This plate is the floor of a robot's lower bay and carries that bay's door drives underneath. Datum: robot centre, x to the rear.

It rests on two arms at y = ±154, with M4 threads at x = -130, -20 and 100. Uprights, 40 x 20 mm, pass at (96, ±174). A plastic liner on top needs M4 at x = -150 and 130, y = ±100.

Below hang two door motors: 10 mm bosses at (135, ±198), M3 at x = 126 and 144, y = ±173 and ±206. An 18 mm hub turns 1 mm above the plate on each shaft. Also below: a circuit board on M3 standoffs at (101 and 155, ±60), and a lock with its 10 x 16 bolt at (181, 0) and M3 at y = ±16. M8x1 switches stand at (171, ±30). Doors close against the plate at x = 201, within 40 mm of the middle.

Side covers are 217 mm out. Load 150 N; 800 a year.

I take 4 mm 6061-T6, laser cut, so that all these holes come from one program. Spread over the 308 mm between the arms, 150 N bends it by 0.4 mm, and the stress is under 6 MPa. The thickness also gives four turns to the M8x1 switches and enough depth for countersunk M3.

Up to x = 120 the plate is 322 mm wide and passes inside the uprights with 3 mm to spare. Behind them it widens to 431 mm, to reach the door motors. The rear corners are rounded to 30 mm, and a short tongue reaches x = 201 as the doors' stop.

The motor screws are countersunk from above, because two of each motor's four heads lie partly under the turning hub. The shafts get 11 mm holes. The bolt's opening is 11.5 x 17.5 mm, so the bolt runs free, and the board's standoffs are clinched into 4.2 mm holes.

The part in CadQuery (millimetres):

```python
"""Floor plate."""

import cadquery as cq

WALL = 3
REAR_X = 212
DOOR_RIB = 8
SIDES = (-1, 1)  # left, right
CLEAR = {2: 2.4, 3: 3.4, 4: 4.5, 5: 5.5, 6: 6.6, 8: 9}  # clearance holes by thread
SUNK = {3: 6.8, 4: 9, 6: 13.5}  # countersinks for ISO 10642
CLINCH_D = 4.2


def pairs(*points):
    """Each point and its mirror image across y = 0."""
    return [(x, side * y) for x, y in points for side in SIDES]


def fours(x, y):
    return pairs((-x, y), (x, y))


UPRIGHT_Y = 174
UPRIGHT = (40, 20)
ARM = 20
ARM_Y = UPRIGHT_Y - UPRIGHT[1] / 2 - ARM / 2
ARM_HOLES = pairs(*[(x, ARM_Y) for x in (-130, -20, 100)])
PLATE_T = 4
PLATE_FRONT, PLATE_BACK, PLATE_HALF, WING_FROM, WING_HALF, WING_R = -190, 199, 161, 120, 215.5, 30
LINER_SCREWS = pairs((-150, 100), (130, 100))
HINGE_X = 135
HINGE_Y = 198
GEARBOX_HOLES = pairs((8, 9), (-25, 9))  # from the motor's shaft, along and across it
MOTOR_SCREWS = pairs(*[(HINGE_X + v, HINGE_Y + u) for u, v in GEARBOX_HOLES])
SENSOR_AT = (171, 30)
SHUT_X, SHUT_HALF = REAR_X - WALL - DOOR_RIB, 40  # the leaves shut against a tongue of the plate that carries their drives
LATCH_X = 181
LATCH_BOLT = (10, 16)
LATCH_SCREW = 16
DOOR_BOARD_X = 128
DOOR_BOARD_HOLES = fours(27, 60)
DOOR_BOARD_POSTS = [(DOOR_BOARD_X + x, y) for x, y in DOOR_BOARD_HOLES]

half = [(PLATE_FRONT, PLATE_HALF), (WING_FROM, PLATE_HALF), (WING_FROM, WING_HALF), (PLATE_BACK, WING_HALF)]
tongue = [(PLATE_BACK, SHUT_HALF + 10), (SHUT_X, SHUT_HALF)]
points = half + tongue

plate = (
    cq.Workplane("XY")
    .polyline(points + [(x, -y) for x, y in reversed(points)])
    .close()
    .extrude(PLATE_T)
)
plate = plate.edges("|Z").edges(">Y or <Y").edges(">X").fillet(WING_R)
plate = plate.edges("|Z").edges("<X").fillet(10)
plate = plate.edges("|Z").filter(lambda e: abs(e.Center().x - WING_FROM) < 0.1).fillet(2)

latch = (
    cq.Sketch()
    .push([(LATCH_X, 0)])
    .rect(LATCH_BOLT[0] + 1.5, LATCH_BOLT[1] + 1.5)
    .reset()
    .vertices()
    .fillet(0.5)
    .reset()
)

plate = (
    plate.faces(">Z")
    .workplane(origin=(0, 0, PLATE_T))
    .pushPoints(ARM_HOLES).hole(CLEAR[4])
    .pushPoints(LINER_SCREWS).hole(4)
    .pushPoints(pairs((HINGE_X, HINGE_Y))).hole(11)
    .pushPoints(DOOR_BOARD_POSTS).hole(CLINCH_D)
    .pushPoints(pairs((LATCH_X, LATCH_SCREW))).hole(3)
    .pushPoints(pairs(SENSOR_AT)).hole(8)
    .pushPoints(MOTOR_SCREWS).cskHole(CLEAR[3], SUNK[3], 90)
)
plate = plate.faces(">Z").workplane(origin=(0, 0, PLATE_T)).placeSketch(latch).cutThruAll()

result = plate
```
